- Keeps leads apart where they run lengthwise between two motors under a robot's deck.
- Datum: deck underside, on the centre line; x forward, y across, depth down, in mm.
- Leads (y, depth): pairs of 2 mm wires, 5 wide in all, at (-19, 46) and (-12, 46); 3.2 mm at (-4, 42) and (4, 42); 2.6 mm at (8.5, 37); 4 mm at (13.5, 37); 3.6 mm at (19, 37) with 3 mm below it at (19, 42).
- Leads already have their plugs on, and are laid in from below.
- A cover plate closes the space at depth 51.
- Motor axis: x = 28, depth 24. The motors' 44 mm cans begin at y = ±25.3; a 16 mm boss on each reaches in to y = ±12.8.
- The deck has no free holes here. Load is only the leads' own pull.
- Ten a year, dry, indoors.

Plugs won't pass through closed holes, so every way is a slot open at the bottom, and the cover plate shuts the leads in. The comb is 50 mm deep, which leaves 1 mm above that plate.

Each slot is 0.4 mm wider than its lead and ends in a round seat at the lead's own height. The last slot is deep enough for two leads, one above the other. The thinnest tooth is 1.2 mm wide, which is enough for parts that only guide.

With no holes in the deck, it is held by adhesive tape on a foot 3 mm thick. The foot is 48 mm wide, so it slips between the motor cans with 1.3 mm to spare at each side, and it reaches 18 mm forward to give the tape room. A 5 mm fillet stiffens the corner between foot and comb.

Seven slots of five widths in ten pieces a year suit printing in nylon powder. PA12 also insulates and doesn't chafe the leads.

CAD program (build123d, mm):

```python
"""Cable comb. Its foot lies on the deck's underside at z = 0, with z up and x to the rear; the leads go in from below, and the cover plate shuts them in."""

from build123d import *

SHEET = 3
DECK_Z = 102
UNDER_Z = DECK_Z - SHEET
DRIVER_POLE = 8
FEED_WIRE = 3.2
LOW_RUN_Z = 53
FEED_RUN_Z = 57
HIGH_RUN_Z = 62
LANES = {  # y, height above the floor and width of each way through the comb, between the middle motors
    "rear left": (-19, LOW_RUN_Z, 5), "rear right": (-12, LOW_RUN_Z, 5), "plus": (-DRIVER_POLE / 2, FEED_RUN_Z, FEED_WIRE), "minus": (DRIVER_POLE / 2, FEED_RUN_Z, FEED_WIRE),
    "status": (8.5, HIGH_RUN_Z, 2.6), "computer": (13.5, HIGH_RUN_Z, 4), "stop": (19, HIGH_RUN_Z, 3.6)}
COMB_T = 4
COMB_W = 48
COMB_FOOT = 18
COMB_H = 50
UNDER = (Align.CENTER, Align.CENTER, Align.MAX)

with BuildPart() as comb:
    Box(COMB_T, COMB_W, COMB_H, align=UNDER)
    Box(COMB_FOOT, COMB_W, 3, align=(Align.MAX, Align.CENTER, Align.MAX))
    fillet(comb.edges().filter_by(Axis.Y).filter_by_position(Axis.Z, -3.1, -2.9).sort_by(Axis.X)[-1], 5)
    with BuildSketch(Plane.YZ):
        for y, z, width in LANES.values():
            with Locations((y, z - UNDER_Z)):
                Circle(width / 2 + 0.2)
                Rectangle(width + 0.4, COMB_H, align=(Align.CENTER, Align.MAX))
    extrude(amount=COMB_T, both=True, mode=Mode.SUBTRACT)

result = comb.part
```
